Three trays on a serving robot hang between two side frames. We need the upright at the rear of each frame, 600 a year, one design for left and right if possible.

Datum: the centre of its foot, on the robot's deck. The frame's corner piece sits on its top at 621 mm. A horizontal rail meets its front at the foot. Both will be made to suit your section and joined to it.

Trays and a cross beam are fixed from the inner side by M5 screws on the centre line, 186, 395 and 569 mm up. There is no access to the far side of those joints. The inner face is 10 mm from the datum.

Outward there are 13 mm of room, fore and aft 20 mm each way. The loaded robot tips at a sideways push of about 110 N at the top; let one leg survive that alone. Visible, indoors, wiped daily.

A straight member with a bending load and blind screw joints calls for stock tube. I take 30 × 20 × 1.5 mm mild steel, sawn to 621 mm, with the 20 mm side across the robot to fit the room. It welds to rail and corner piece and is powder coated with the frame.

Sideways the section modulus is (30 × 20³ − 27 × 17³) / 12 / 10 = 895 mm³. The whole 110 N at the top gives 110 × 621 / 895 = 76 MPa at the foot, about a third of the steel's yield.

Nobody can reach behind the inner wall, so it gets three 7 mm holes for M5 rivet nuts, at the heights of the screws. Only that wall is drilled, and the outer face stays clean. The holes lie on the centre line, so the same leg turned half round serves the other side.

The model, in build123d:

```python
"""Rear leg."""

from build123d import *

RIVET_HOLE = 7
DECK_Z = 360
TUBE_D, TUBE_W, TUBE_WALL, TUBE_R = 30, 20, 1.5, 2
FRAME_TOP = 1023
ELBOW_R, ELBOW_ARM = 6, 6
ELBOW_Z = FRAME_TOP - TUBE_D - ELBOW_R
TRAY_Z = (552, 761, 951)
TRAY_H = 17
EAR_Z = -6
CROSS_TOP = TRAY_Z[2] + TRAY_H
CROSS_Z = CROSS_TOP - TUBE_D
CLEAT_HOLE = 9
LEG_HOLE_Z = (TRAY_Z[0] + EAR_Z, TRAY_Z[1] + EAR_Z, CROSS_Z - CLEAT_HOLE)
Z = Vector(0, 0, 1)


def tube(w, h):
    with BuildSketch() as section:
        RectangleRounded(w, h, TUBE_R)
        RectangleRounded(w - 2 * TUBE_WALL, h - 2 * TUBE_WALL, TUBE_R - TUBE_WALL, mode=Mode.SUBTRACT)
    return section.sketch


def holes(d, places, start, end, plane=Plane.XY):
    """Round holes square to the plane, from start to end along its normal."""
    with Locations(*[plane.location * Pos(u, v, (start + end) / 2) for u, v in places]):
        Cylinder(d / 2, abs(end - start), mode=Mode.SUBTRACT)


LEG_L = ELBOW_Z - ELBOW_ARM - DECK_Z

with BuildPart() as leg:
    extrude(tube(TUBE_W, TUBE_D), LEG_L, dir=Z)
    holes(RIVET_HOLE, [(0, z - DECK_Z) for z in LEG_HOLE_Z], 0, -TUBE_W, Plane.YZ)

result = leg.part
```
